Two screws at each end of a hobby servo need something to bite into behind its mounting tab. That is this piece's whole job.

Datum: the tab's rear face, midway between its two screws. The screws are 3.5 mm thread-forming, 10 mm apart vertically, and stand 7.45 mm out of the tab. The piece waits in a pocket of the housing while the student drives them. At mid height the pocket is 8.8 mm wide, 4.4 mm either side of the screws, and a rib stands 8.15 mm behind the tab. At its foot these gaps close to 8.72 and 8.07 mm. A ledge supports the piece 8.8 mm below the datum; a lid lies 10.3 mm above.

Each end carries about 12 N when the servo stalls. Students will put it in either way up. We need 8,000 a year.

Two nearly full-length threads in a loose block suit ABS: it takes thread-forming screws, and the piece drops out of a simple two-plate mould.

The block is 8.5 × 17.6 × 8 mm, so it slides into the pocket and its screw holes line up when it stands on the ledge. It is symmetrical top to bottom, which removes one way of fitting it wrongly.

Each pilot is about 2.7 mm across and runs right through, with a small lead-in at the tab side. The screw engages 7.45 mm, just over twice its diameter, which is ample for 12 N. A solid middle would be the thickest part of the block and could sink, so a 4 mm hollow is cored 6.4 mm deep between the pilots. It leaves 1.6 mm of wall on either side and at its closed end.

The model, in CadQuery:

```python
"""Servo spacer. Stands in its pocket behind a tab of the servo and takes its two screws. Drawn lying on its back: the tab's rear face is z = 0, the block runs to -z, and the vertical is Y"""

import cadquery as cq

DRAFT = 0.5
LEAD_IN = 0.3
BIG_PILOT = 2.7
STD_HOLES = (49.5, 10)
SPACER, SPACER_CORE_D = (8.5, 17.6, 8), 4

outline = cq.Sketch().rect(SPACER[1], SPACER[0]).vertices().fillet(1)

# the YX plane looks down -z, with its local x along Y
spacer = (
    cq.Workplane("YX")
    .placeSketch(outline)
    .extrude(SPACER[2], taper=1)
    # screw pilots, with their lead-ins
    .pushPoints([(-STD_HOLES[1] / 2, 0), (STD_HOLES[1] / 2, 0)])
    .circle((BIG_PILOT + 0.1) / 2)
    .cutBlind(SPACER[2], taper=DRAFT)
    .pushPoints([(-STD_HOLES[1] / 2, 0), (STD_HOLES[1] / 2, 0)])
    .circle(BIG_PILOT / 2 + LEAD_IN)
    .cutBlind(LEAD_IN, taper=45)
    # core between the screws
    .pushPoints([(0, 0)])
    .circle(SPACER_CORE_D / 2)
    .cutBlind(SPACER[2] - 1.6, taper=2)
)

result = spacer
```
